A prosthetic hand carries bags by their handles, and hard plastic fingers let a handle slip. Each of the three longer fingers gets a grip pad on its inner link.

- Seat: an oval recess, 18.2 x 10.2 mm, with a flat floor about 1.2 mm below the middle of the finger's face. The face is rounded across: 5 mm to either side it has fallen by about 1.6 mm, so the recess runs out there, and its floor is only 9 mm wide.
- The pad must stand about 1 mm proud of that face and have no edge for a handle to catch.
- It carries up to 28 N from a handle, pressing and dragging.
- It meets sweat and daily knocks from -5 to 50 °C.
- 240 a year, all alike.

Grip calls for rubber, and 240 equal pads a year justify a small mould. The pad is pressed under a flat lid, which leaves the flat back that the glue needs.

The base is an oval of 18 x 8 mm, so 0.1 mm of glue fits all round in a recess of 18.2 x 8.2 mm. At 2.3 mm high it stands about 1.1 mm out of the finger. The sides draw in toward the top, slowly at first and then faster, down to 12 x 2 mm. At the ends the steep part stays in the recess, and what a handle meets on top is a rounded mound. The same slope lets the pad leave the mould.

The finger's round face sets the width. Along the middle 8 mm of its length, a pad 10 mm wide would overhang the recess's floor by up to 0.5 mm on each side, with a gap of up to 0.4 mm under an edge that a handle can catch. So the pad is 8 mm wide, and the finger link's designer is asked to narrow the recess from 10.2 to 8.2 mm, with its length and floor as they are. The base then lies at least 0.2 mm below the face all round. Along the sides about 0.7 mm of the steep part stands out of the recess, but its foot is sunk, with no gap under it.

Spread over the base, 28 N is 28 / (π x 9 x 4) = 0.25 MPa on the glue. A shallow dimple, 0.3 mm deep, marks the middle of the top.

CAD program (CadQuery, mm):

```python
"""Finger pad."""

import math
import cadquery as cq

PLAY = 0.3
PAD_W = 8  # the finger's round face leaves the recess a floor of only 9 mm
PAD_LENGTH = {"long": 18, "index": 18, "little": 12}
PAD_H = 2.3


def sin(angle):
    return math.sin(math.radians(angle))


def cos(angle):
    return math.cos(math.radians(angle))


def oval(z, a, b):
    """A closed section, widest at y = 0."""
    points = [cq.Vector(a * cos(angle), b * sin(angle), z) for angle in range(60, 420, 15)]
    edge = cq.Edge.makeSpline(points, periodic=True, parameters=list(range(len(points) + 1)))
    return cq.Wire.assembleEdges([edge])


def mound(rows):
    """A solid through ellipses (z, half length, half width)."""
    return cq.Solid.makeLoft([oval(z, a, b) for z, a, b in rows])


size = "long"

a, b = PAD_LENGTH[size] / 2, PAD_W / 2
pad = cq.Workplane(
    obj=mound([(PAD_H * rise, a - inset, b - inset) for rise, inset in ((0, 0), (0.45, 0.4), (0.8, 1.4), (1, 3))])
)
dimple = cq.Solid.makeCone(0.6, 0.9, PLAY, pnt=cq.Vector(0, 0, PAD_H - PLAY))

result = pad.cut(cq.Workplane(obj=dimple))
```
